- Hangs a safety scanner in the front deck of a vehicle and carries the hood over it.
- Datum: centre of the scanner's mounting face; x to the rear, z up.
- Scanner: 90 long, 102 wide, its body 48 mm high and 79 to the top of its window, about 0.6 kg, four M5 threads on a 44 mm square underneath. A lead leaves its left side at x 20, z 22, through an 18 mm grommet.
- Deck: underside at z 43, opening ±61 mm wide. M4 screws come down through it at x -33 and 12, y ±128.
- Hood: underside at z 93, inner sides at ±57 mm. Two M4 screws enter from behind at y ±30, z 79; the hood's rear sheet begins at x 68.
- Someone may lean on the hood with 200 N.
- The scanner's front and sides must stay open above the deck.
- 200 a year.

The scanner's mounting face lies below the deck while the hood stands above it, so one bent sheet does both jobs. It is laser-cut from 2 mm S235 and powder coated black.

In front the section is a hat: a floor under the scanner, side walls 106 mm apart, and brims that reach out under the deck to ±138 mm. Behind x 31 the brims are gone and the walls rise through the deck's opening to z 93, where the hood lies on them. The walls thus carry a push on the hood, and the screws at its back only keep it from tipping forwards. Ahead of that the walls stop below the deck, which keeps the view open.

A back wall is bent up from the floor for the hood's two screws. All M4 threads are clinch nuts, since 2 mm of sheet holds too few turns and nobody can reach behind with a spanner.

CAD program (build123d, mm):

```python
"""Scanner cradle. Hangs under the deck. The hood lies on its side walls and is screwed to its back wall.

Drawn where it stands in the vehicle: the brief's datum lies at x -473, y 0, z 114, and the axes run the same way.
"""

import math
from build123d import *

SKIN_T = 2
DECK_Z = 162
LID_T = 5
HOOD_Y = 59
HOOD_BACK = -403
HOOD_Z = 209
DECK_SCREWS = [(x, s * 128) for x in (-506, -461) for s in (-1, 1)]
SCANNER_X = 473
SCANNER_H = 48
SCANNER_PITCH = 44
CRADLE_Y, CRADLE_FRONT, CRADLE_BRIM, CRADLE_POST, GROMMET_D = 53, -515, -450, -442, 18  # the brims end, and the walls rise to carry the hood
FRONT_SCANNER_Z = DECK_Z - SCANNER_H
CLEAR = {3: 3.4, 4: 4.5, 5: 5.5, 6: 6.6, 8: 9, 10: 11, 12: 13.5}
SIDES = ENDS = (-1, 1)
CUT = Mode.SUBTRACT


def grid(across, along, centre=(0, 0)):
    return [(centre[0] + a * across / 2, centre[1] + b * along / 2) for a in (-1, 1) for b in (-1, 1)]


def about(centres, points):
    return [(x + u, y + v) for x, y in centres for u, v in points]


def block(x0, x1, y0, y1, z0, z1, mode=Mode.ADD):
    with Locations(((x0 + x1) / 2, (y0 + y1) / 2, (z0 + z1) / 2)):
        Box(abs(x1 - x0), abs(y1 - y0), abs(z1 - z0), mode=mode)


def rounds(d, z0, z1, points=((0, 0),), on=Plane.XY, mode=Mode.ADD):
    with Locations(*[on.location * Pos(x, y, (z0 + z1) / 2) for x, y in points]):
        Cylinder(d / 2, abs(z1 - z0), mode=mode)


def holes(d, z0, z1, points=((0, 0),), on=Plane.XY):
    rounds(d, z0, z1, points, on, CUT)


def bent(path, t, on=Plane.XY, r=None):
    """The section of a strip whose middle follows the path; the inner bend radius is r, or one thickness."""
    path, r = [Vector(p) for p in path], r or t
    lefts = [(b - a).normalized().rotate(Axis.Z, 90) * t / 2 for a, b in zip(path, path[1:])]
    shifts = [lefts[0], *((a + b) / (1 + a.normalized().dot(b.normalized())) for a, b in zip(lefts, lefts[1:])), lefts[-1]]
    with BuildSketch(on) as strip:
        with BuildLine():
            Polyline(*[p + s for p, s in zip(path, shifts)], *[p - s for p, s in zip(path, shifts)][::-1], close=True)
        make_face()
        for p, a, b in zip(path[1:], lefts, lefts[1:]):
            inward = (a + b) * math.copysign(1, a.cross(b).Z)
            fillet(strip.vertices().sort_by_distance(p + inward)[0], r)
            fillet(strip.vertices().sort_by_distance(p - inward)[0], r + t)
    return strip.sketch


HOOD_SCREWS = [(s * 30, HOOD_Z - 16) for s in SIDES]  # across and up
SCANNER_SCREWS = grid(SCANNER_PITCH, SCANNER_PITCH)
SCANNER_SOCKET = (-20, 22)  # in its side: along it and up
CRADLE_PORT = (-SCANNER_X - SCANNER_SOCKET[0], FRONT_SCANNER_Z + SCANNER_SOCKET[1])


def hat(half, brim, low, high, t):
    """Middle line of a hat section: the crown at low, the brims at high."""
    return [(-brim, high), (-half - t / 2, high), (-half - t / 2, low), (half + t / 2, low), (half + t / 2, high), (brim, high)]


t, low, high, roof, back = SKIN_T, FRONT_SCANNER_Z, DECK_Z - LID_T, HOOD_Z - SKIN_T, HOOD_BACK - SKIN_T
wall, floor = CRADLE_Y + t / 2, low - t / 2
with BuildPart() as cradle:
    extrude(bent(hat(CRADLE_Y, 138, floor, high - t / 2, t), t, Plane.YZ.offset(CRADLE_FRONT)), CRADLE_BRIM - CRADLE_FRONT, dir=(1, 0, 0))
    extrude(bent([(-wall, roof), (-wall, floor), (wall, floor), (wall, roof)], t, Plane.YZ.offset(CRADLE_BRIM)), back - 2 * t - CRADLE_BRIM, dir=(1, 0, 0))
    block(CRADLE_BRIM, CRADLE_POST, -HOOD_Y, HOOD_Y, high - 8, roof, CUT)
    extrude(bent([(back - 10, floor), (back - t / 2, floor), (back - t / 2, roof - 3)], t, Plane.XZ), CRADLE_Y - 2 * t, both=True)
    holes(CLEAR[5], low - t, low, about([(-SCANNER_X, 0)], SCANNER_SCREWS))
    holes(5.4, back - t, back, HOOD_SCREWS, Plane.YZ)
    holes(5.4, high - t, high, DECK_SCREWS)
    holes(GROMMET_D, 0, HOOD_Y, [CRADLE_PORT], Plane.XZ)

result = cradle.part
```
